Under the front of a street sweeper, a suction nozzle trails on two parallel links at each side. Design the fixed end for one side's links; the same piece must serve left and right, 300 a year.

Datum: the lower link's pivot.
- The upper pivot is 60 mm straight above. Both take 16 mm pins.
- The links run aft, swing about 17° up and down, and lie against the part's outboard face.
- The frame rail is a steel box section. Its outer face is the mounting face, from 105 to 185 mm above the datum. The rail ends 25 mm ahead of the pivots, and nothing may stand out beyond that end or over its top.
- If the nozzle jams while its cylinder lifts, each link pushes or pulls 2 kN along itself, the upper one against the lower.
- It works in spray and grit.

Both links lie beside the part, so one flat plate will do: 8 mm S235, laser-cut, welded to the rail's outer face and painted. Being flat, it turns over for the other side. The pin holes are reamed in line after welding, so heat can't spoil their alignment.

The plate widens from a 20 mm radius round the lower pivot to 80 mm at the top, and overlaps the rail by 60 mm. The rail ends close ahead, so the front edge runs straight up, 20 mm ahead of the pivots, and all the widening goes aft.

The opposed link forces make a couple of 2 kN × 60 mm = 120 N·m. The weakest section is at the upper hole, about 55 mm wide less the 16 mm hole. Its section modulus is near 3,200 mm³, which gives about 38 MPa. The lower pin keeps 12 mm of plate round it.

CAD program (build123d, mm):

```python
"""Nozzle hanger. x runs aft and y up; the origin is at road level, 265 straight below the lower pivot, in the middle of the plate's thickness."""

import math
from build123d import *

LUG_T = 8
PIN_D = 16
RAIL_Z = 370
DRAG_Z = (265, 325)


def sin(degrees):
    return math.sin(math.radians(degrees))


def cos(degrees):
    return math.cos(math.radians(degrees))


def wrapped(circles, plane=Plane.XY):
    """A sketch drawn anticlockwise round circles (x, y, r): r is 0 at a sharp corner and negative in a hollow."""
    runs, edges = [], []
    for (x0, y0, r0), (x1, y1, r1) in zip(circles, circles[1:] + circles[:1]):
        way = math.degrees(math.atan2(y1 - y0, x1 - x0) + math.asin((r0 - r1) / math.hypot(x1 - x0, y1 - y0)))
        runs.append((Vector(x0 + r0 * sin(way), y0 - r0 * cos(way)), Vector(x1 + r1 * sin(way), y1 - r1 * cos(way))))
    for (start, end), (after, _) in zip(runs, runs[1:] + runs[:1]):
        edges.append(Edge.make_line(start, end))
        if (after - end).length > 1e-6:
            edges.append(Edge.make_tangent_arc(end, end - start, after))
    return plane * Face(Wire(edges))


def plate(sketch, t, mode=Mode.ADD):
    extrude(sketch, t / 2, both=True, mode=mode)


def holes(d, spots, plane=Plane.XY, depth=4000):
    with Locations([Location(plane) * Pos(*s) for s in spots]):
        Cylinder(d / 2, depth, mode=Mode.SUBTRACT)


with BuildPart() as p:
    plate(wrapped([(0, DRAG_Z[0], 20), (60, RAIL_Z + 60, 0), (-20, RAIL_Z + 60, 0)]), LUG_T)
    holes(PIN_D, [(0, z) for z in DRAG_Z])

result = p.part
```
